- What it does: holds the main bearing of a sensor turret's pan axis, and the gear drive under it, concentric.
- Datum: the axis, and the top of the base flange that the housing rests on. The flange has a 236.1 bore and eight M6 screws from below on 258.
- Bearing: crossed-roller ring 160 x 220 x 25, top face at +20. A clamp ring, 260 across, presses it down with sixteen M5 on 244.
- Drive plate: comes from below to a face at -26; pilot 183.98, rim 207 across, eight M5 on 194.
- Can: closes the bottom at -79 with a 207.9 spigot, 8 high, and twelve M4 on 222.
- A turning skirt, 298 across, runs at +21.
- Loads: 775 N of weight, 96 N m overturning, 333 N m drive torque.
- Outdoors, IP65, -20 to +55 C. Yearly need: 40.

Gear and bearing must share one axis, so the 220.02 bearing seat and the 184 pilot bore are both cut from the top in one chucking. That makes it a turned part, from a hollow billet of 6061.

The drum hangs through the flange with a 14 mm wall, enough for the can's M4 threads in its end. An inner ledge, 10 thick, carries the drive plate. Its eight M5, taken at 8 kN each with friction of 0.15, hold 64 kN × 0.15 × 97 mm = 930 N m against 333.

The collar is 20 high and rests on the flange. Its M6 threads come from below and the clamp's M5 from above; they are turned 11.25 degrees apart and do not meet. An O-ring groove at radius 116 lies between bearing seat and clamp screws, and keeps water out of the bearing. The collar's top ends at radius 149, under the skirt, with 1 mm between them. The outside is painted, with the fits masked.

CAD program (CadQuery, mm):

```python
"""Azimuth housing."""

import math
import cadquery as cq

PITCH = {3: 0.5, 4: 0.7, 5: 0.8, 6: 1.0, 8: 1.25, 10: 1.5, 12: 1.75, 16: 2.0}  # ISO 261 coarse
TAP_DRILL = {3: 2.5, 4: 3.3, 5: 4.2, 6: 5.0, 8: 6.8, 10: 8.5, 12: 10.2, 16: 14.0}
LEAD = 0.5  # lead-in chamfer of seats and spigots
SNUG = 0.02  # play of a pilot that centres a gear, a scale or a stop, finished to suit its measured mate
CLAMP_GAP = 0.2  # a clamp ring stands this far off its seat, so that it presses the bearing
GROOVE_W = 2.5
GROOVE_D = 1.55


def ring_of(count, diameter, start=0.0):
    """Points evenly spaced on a circle."""
    return [polar(diameter / 2, start + 360 * k / count) for k in range(count)]


def polar(radius, degrees):
    return radius * math.cos(math.radians(degrees)), radius * math.sin(math.radians(degrees))


COLLAR_SCREWS = ring_of(8, 258)
DRUM_R, DRUM_BORE_R, DRUM_DROP = 118, 104, 79
LIP_R, NECK_R, NECK_Z, NECK_FILLET, COLLAR_H, LIP_T = 149, 141, 0.5, 5, 20, 5.5
MAIN_D = 220
MAIN_W = 25
MAIN_SEAT_R = (MAIN_D + SNUG) / 2  # the outer ring slides in and is clamped
AZ_PILOT_R, AZ_LEDGE = 92, -26
HOUSING = [(DRUM_BORE_R, -DRUM_DROP, 1), (DRUM_R, -DRUM_DROP, 0.8), (DRUM_R, 0), (NECK_R + NECK_FILLET, 0), (NECK_R + NECK_FILLET, COLLAR_H - LIP_T),
           (LIP_R, COLLAR_H - LIP_T), (LIP_R, COLLAR_H, LEAD), (MAIN_SEAT_R, COLLAR_H, LEAD), (MAIN_SEAT_R, COLLAR_H - MAIN_W), (103, COLLAR_H - MAIN_W, LEAD),
           (103, AZ_LEDGE + 10), (AZ_PILOT_R, AZ_LEDGE + 10, LEAD), (AZ_PILOT_R, AZ_LEDGE, LEAD), (DRUM_BORE_R, AZ_LEDGE)]
CAN_SCREWS = ring_of(12, 222)
OUTER_CLAMP_SCREWS = ring_of(16, 244, 11.25)
CLAMP_SEAL_R = 116
AZ_PLATE_SCREWS = ring_of(8, 194, 22.5)


def chamfered(section):
    """The corners of a section, with each third number turned into a chamfer."""
    corners = []
    for before, here, after in zip(section[-1:] + section[:-1], section, section[1:] + section[:1]):
        if len(here) == 2:
            corners.append(here)
            continue
        for other in (before, after):
            share = here[2] / math.dist(here[:2], other[:2])
            corners.append((here[0] + (other[0] - here[0]) * share, here[1] + (other[1] - here[1]) * share))
    return corners


def level(z):
    return cq.Workplane("XY", origin=(0, 0, z))


def tapped(points, z, size, depth, under=False):
    """Blind threads: the drill goes 2.5 pitches deeper and ends in its point."""
    core, floor = TAP_DRILL[size], depth + 2.5 * PITCH[size]
    point = cq.Solid.makeCone(core / 2, 0, 0.18 * core, cq.Vector(0, 0, floor), cq.Vector(0, 0, 1))
    tool = (
        level(0).circle(size / 2).extrude(depth)
        .union(level(0).circle(core / 2).extrude(floor))
        .union(cq.Workplane(obj=point))
    )
    if not under:
        tool = tool.rotate((0, 0, 0), (1, 0, 0), 180)
    shape = tool.val()
    return level(z).pushPoints(points).eachpoint(lambda loc: shape.moved(loc), useLocalCoordinates=True)


def ring_groove(radius, z, depth):
    """The groove of an O-ring in a face."""
    return level(z).circle(radius + GROOVE_W / 2).circle(radius - GROOVE_W / 2).extrude(-depth)


neck = (
    level(NECK_Z)
    .circle(NECK_R + 30)
    .circle(NECK_R)
    .extrude(COLLAR_H - LIP_T - NECK_Z)
    .edges("%CIRCLE")
    .fillet(NECK_FILLET)
)

housing = (
    cq.Workplane("XZ")
    .polyline(chamfered(HOUSING))
    .close()
    .revolve(360, (0, 0, 0), (0, 1, 0))
    .cut(neck)
    .cut(ring_groove(CLAMP_SEAL_R, COLLAR_H, GROOVE_D - CLAMP_GAP))
    .cut(tapped(OUTER_CLAMP_SCREWS, COLLAR_H, 5, 10))
    .cut(tapped(COLLAR_SCREWS, 0, 6, 13, under=True))
    .cut(tapped(CAN_SCREWS, -DRUM_DROP, 4, 10.5, under=True))
    .cut(level(AZ_LEDGE).pushPoints(AZ_PLATE_SCREWS).circle(5 / 2).extrude(10))  # M5
)

result = housing
```
